A gearbox tower on an unmanned helicopter has upright plates at its front and rear that carry the control servos. I need the piece that ties them together at each side, 80 a year for 40 aircraft.

Measure y aft from the mast and z up from the ground. The tower stands on a plate at z 244. Front and rear plates are 6 mm thick, centred at y −28 and y 48, with M3 threads in their edges at z 259 and 273. The gearbox lid, from z 281 to 288, has M3 threads in its edge at y −8 and 28, z 284.5. All these edges lie in one plane. The front plate widens above z 290, so stay below that.

Two servos on the front plate each pull up or down with 150 N at most, 12.5 mm behind its middle. A grease point at y 10, z 264.5 needs a round opening of 26 mm. Outdoor use.

All the edges lie in one plane, so a flat plate does the job: 6061-T6, laser-cut and anodised. It needs no bends and no threads, and the same piece fits either side.

It is 82 × 44 mm, from the front plate's outer face to the rear plate's, and from the base to the lid's top at z 288. Six 3.4 mm holes match the threads, and the 26 mm opening is cut in the same pass.

The thickness is 3 mm. The two servos tip the front plate with 2 × 150 N × 12.5 mm = 3.75 N m, or 1.9 N m at each side. Two screws 14 mm apart resist that with about 134 N each, if the plate's foot gives no help. The pull itself, 150 N at each side, then adds 75 N per screw at right angles, which makes 154 N. On 3 mm of plate and a 3 mm screw, the bearing stress is 17 MPa. The two lid screws also brace the top of the gearbox.

The part in FreeCAD (millimetres):

```python
"""Tower side, drawn lying flat: x is aft from the mast, y is up from the ground, z is the thickness."""

import FreeCAD as App
import Part
from FreeCAD import Vector

CLEAR = {2: 2.4, 2.5: 2.9, 3: 3.4, 4: 4.5, 5: 5.5}
PLATE = 6
TOWER_Z = 244
TOWER_SIDE = 3
TOWER_TOP = 288
TOWER_FRONT, TOWER_REAR = -25, 45  # inner faces
TOWER_FEET = [(24.5, TOWER_FRONT - PLATE / 2), (20, TOWER_REAR + PLATE / 2)]
TOWER_SCREW_Z, LID_SCREW_Y = (259, 273), (-8, 28)
LID_Z = 281
WINDOW_AT, WINDOW_D = (10, 264.5), 26

LID_SCREW_Z = (LID_Z + TOWER_TOP) / 2


def tower_side_screws():
    return [*[(y, z) for _, y in TOWER_FEET for z in TOWER_SCREW_Z], *[(y, LID_SCREW_Z) for y in LID_SCREW_Y]]


part = Part.makeBox(
    TOWER_REAR - TOWER_FRONT + 2 * PLATE,
    TOWER_TOP - TOWER_Z,
    TOWER_SIDE,
    Vector(TOWER_FRONT - PLATE, TOWER_Z, 0),
)
part = part.makeFillet(1, [e for e in part.Edges if e.BoundBox.ZLength > TOWER_SIDE / 2])

holes = [Part.makeCylinder(CLEAR[3] / 2, TOWER_SIDE + 2, Vector(x, y, -1)) for x, y in tower_side_screws()]
holes.append(Part.makeCylinder(WINDOW_D / 2, TOWER_SIDE + 2, Vector(*WINDOW_AT, -1)))

result = part.cut(holes)
Part.show(result)
```
